Under a quadcopter's body, one plate clamps the four arm roots from below and carries whatever the pilot hangs on the aircraft. With x left, y aft and the origin midway between the rotors, M3 bolts with 5.5 mm heads pass through at (±12, ±36) and (±18.6, ±27).

Four more screws hold the circuit boards. Their 5.7 mm heads lie above your plate at (±15.25, ±15.25), and a mechanic must be able to get them out from below with your plate in place.

The load is 3 kg on a strap about 12 mm wide, close to the origin. There are 7 mm free above the plate for it to pass. Each pair of arms also lifts with 60 N at y ±122.5, and a similar plate above shares that bending. The underside rests on a flat display stand, so only the bolt heads may stick out. Dry outdoor use, 20,000 pieces a year.

Two windows, 18 x 13 mm, leave a bar 13 mm wide across the middle, and the pilot's strap goes round it. Three kilograms over the bar's 18 mm span give only about 7 MPa, so the load needs no fitting of its own.

The arms ask for more. Half of 60 N x 107 mm on the 11.6 mm of width left beside a window and two screwdriver holes, 3 mm thick, is about 185 MPa. That calls for a strong alloy, so the plate is 7075-T6.

Holes of 6.2 mm under the board screws let a key in and the 5.7 mm heads out. They leave about 2.7 mm to the plate's edge and 3.2 mm to the window.

The plate is flat and the same front to back and left to right, so it cannot be fitted wrongly. It is stamped, then tumbled to take off the burrs that would cut a strap, and anodised black.

CAD program (CadQuery, mm):

```python
"""Belly plate."""

import math
import cadquery as cq

M3_CLEAR = 3.2
BELLY_T = 3
MID_POST = (12, 36)
ARM_BOLT = (18.6, 27)  # the second bolt of each arm
STACK = 30.5
BELLY_EDGE = [(5, -40, 3), (12, -42, 6), (19, -40, 4), (25, -28, 5), (21, -18.5, 4), (21, -11.5, 2), (17, -8, 2)]  # one quarter
DRIVER_HOLE = 6.2  # to reach the stack screws
BELLY_WINDOW = (13, 18, 13)  # y, width, length; they lighten the plate and let a load's strap round its middle bar
WINDOW_R = 3


def outline(corners, thickness):
    """A polygonal plate whose corners (x, y, radius) are rounded."""
    body = cq.Workplane("XY").polyline([corner[:2] for corner in corners]).close().extrude(thickness)
    for radius in sorted({r for _, _, r in corners if r}):
        points = [(x, y) for x, y, r in corners if r == radius]
        body = (
            body.edges("|Z")
            .filter(lambda e: any(math.hypot(e.Center().x - x, e.Center().y - y) < 1e-4 for x, y in points))
            .fillet(radius)
        )
    return body


def both_sides(corners):
    return corners + [(-x, y, r) for x, y, r in reversed(corners) if x]


def both_ends(corners):
    return corners + [(x, -y, r) for x, y, r in reversed(corners) if y]


def pair(x, y):
    return [(x, y), (-x, y)]


def four(x, y):
    return pair(x, -y) + pair(x, y)


windows = (
    cq.Workplane("XY")
    .pushPoints([(0, -BELLY_WINDOW[0]), (0, BELLY_WINDOW[0])])
    .rect(*BELLY_WINDOW[1:])
    .extrude(BELLY_T)
    .edges("|Z")
    .fillet(WINDOW_R)
)

plate = (
    outline(both_sides(both_ends(BELLY_EDGE)), BELLY_T)
    .cut(windows)
    .faces(">Z")
    .workplane(origin=(0, 0, 0))
    .pushPoints(four(*MID_POST) + four(*ARM_BOLT))
    .hole(M3_CLEAR)
    .faces(">Z")
    .workplane(origin=(0, 0, 0))
    .pushPoints(four(STACK / 2, STACK / 2))
    .hole(DRIVER_HOLE)
)

result = plate
```
